- The raised seat round the drain hole of a trumpet's main slide, closed by a cork pad.
- Stands on the outer side of a bent brass tube: 12.7 mm outside, wall 0.5 mm, bent at 33.7 mm centre radius. The drain hole is 3 mm and points straight out from the bend's centre.
- Datum: the tube's outer surface at the hole. The cork is 8 mm across and 4 mm thick; with its lever closed, its free face would lie at 3.8 mm. It should be squeezed by about 0.5 mm.
- The lever presses with about 5 N. Air inside reaches 0.15 bar.
- Water must run out freely. Saliva; years of cork wear.
- 20,000 a year.

Cork seals when a narrow, smooth lip presses into it. The nipple's lip is 3.8 mm across outside and 3 mm inside, an area of 4.3 mm². With 5 N that is about 1.2 MPa, against 0.015 MPa of air.

The lip stands 4.3 mm above the tube, which squeezes the cork by the 0.5 mm asked. The body is 5.5 mm across and stays well within the 8 mm pad. Its top 0.8 mm tapers to the lip, so the lip is narrow while the foot keeps a 1.25 mm wall for solder.

The bore is 3 mm like the drain hole, so there is no step to hold water. The foot is hollowed to the bent tube in both directions and soft-soldered on.

It is turned from C360 brass, a quick job in free-cutting bar, and silver-plated against saliva.

The model, in FreeCAD:

```python
"""Nipple."""

from math import hypot

import FreeCAD as App
import Part
from FreeCAD import Vector

TUBE_D = 12.7
PIPE_Z = 109.5
LEAD_Y = -21.5
LEG_Y = 13.5
BEND_R = TUBE_D
INLET_Z = 42.5
MAIN_SPAN = hypot(LEAD_Y + LEG_Y, PIPE_Z - INLET_Z)
MAIN_R = MAIN_SPAN / 2
KEYS = {"main": (MAIN_R, 31, 51, 2.5, 10.4), "third": (BEND_R, 32, 76, 0, 26.7)}
DRAIN_D = 3
NIPPLE_D = 5.5
NIPPLE_H = 1.8


def crook_cut(radius):
    """The hollow in which a crook lies, its crown at the origin."""
    centre = Vector(0, 0, -radius - TUBE_D / 2)
    return Part.makeTorus(radius, TUBE_D / 2, centre, Vector(0, 1, 0))


name = "main"
lip = NIPPLE_H + KEYS[name][3]

body = Part.makeCylinder(NIPPLE_D / 2, lip - 0.8 + 1, Vector(0, 0, -1))
tip = Part.makeCone(NIPPLE_D / 2, DRAIN_D / 2 + 0.4, 0.8, Vector(0, 0, lip - 0.8))
drain = Part.makeCylinder(DRAIN_D / 2, lip + 3, Vector(0, 0, -2))

nipple = body.fuse(tip).cut(drain).cut(crook_cut(KEYS[name][0]))

result = nipple
Part.show(result)
```
